Needed: the insulator between the live copper of a power module and its earthed base. All the heat of two chips passes through it.

Datum: centre of the base, x along its length.
- On top: copper pieces 13 mm wide, from x = -29.5 to 27.5 mm. Below: one copper sheet of the same outline. Both are bonded on at furnace heat.
- Heat enters from 12 mm squares at x = ±15.6 mm, 110 W each. This part may add 0.22 K/W at each.
- Voltage: 2500 V AC for one minute. The surface path round the edge must be 2 mm or more, under gel.
- Surrounding room: 66 × 15.6 mm, centred.
- Cost: €1.50 at most.
- 50,000 a year.

Alumina and aluminium nitride both insulate and survive the bonding furnace. At 0.63 mm, alumina conducting 24 W/mK adds 0.63/(24 × 0.144) = 0.18 K/W under each square. That meets the limit, so the cost aim rules out the dearer nitride.

The plate runs from x = -30.5 to 28.5 mm and is 15 mm wide, so it stands 1 mm proud of the copper on every side. The path round the edge is then 2.6 mm. Across the width, 0.3 mm remains to each wall of the room.

It is cast as tape, fired, and ground on both faces, because the copper bonds only where it touches. Holes or steps would start cracks, so it is a plain rectangle of one thickness.

The part in CadQuery (millimetres):

```python
"""Substrate."""

import cadquery as cq

CERAMIC_X, CERAMIC_W, CERAMIC_T = (-30.5, 28.5), 15, 0.63

result = (
    cq.Workplane("XY")
    .center(sum(CERAMIC_X) / 2, 0)
    .rect(CERAMIC_X[1] - CERAMIC_X[0], CERAMIC_W)
    .extrude(CERAMIC_T)
)
```
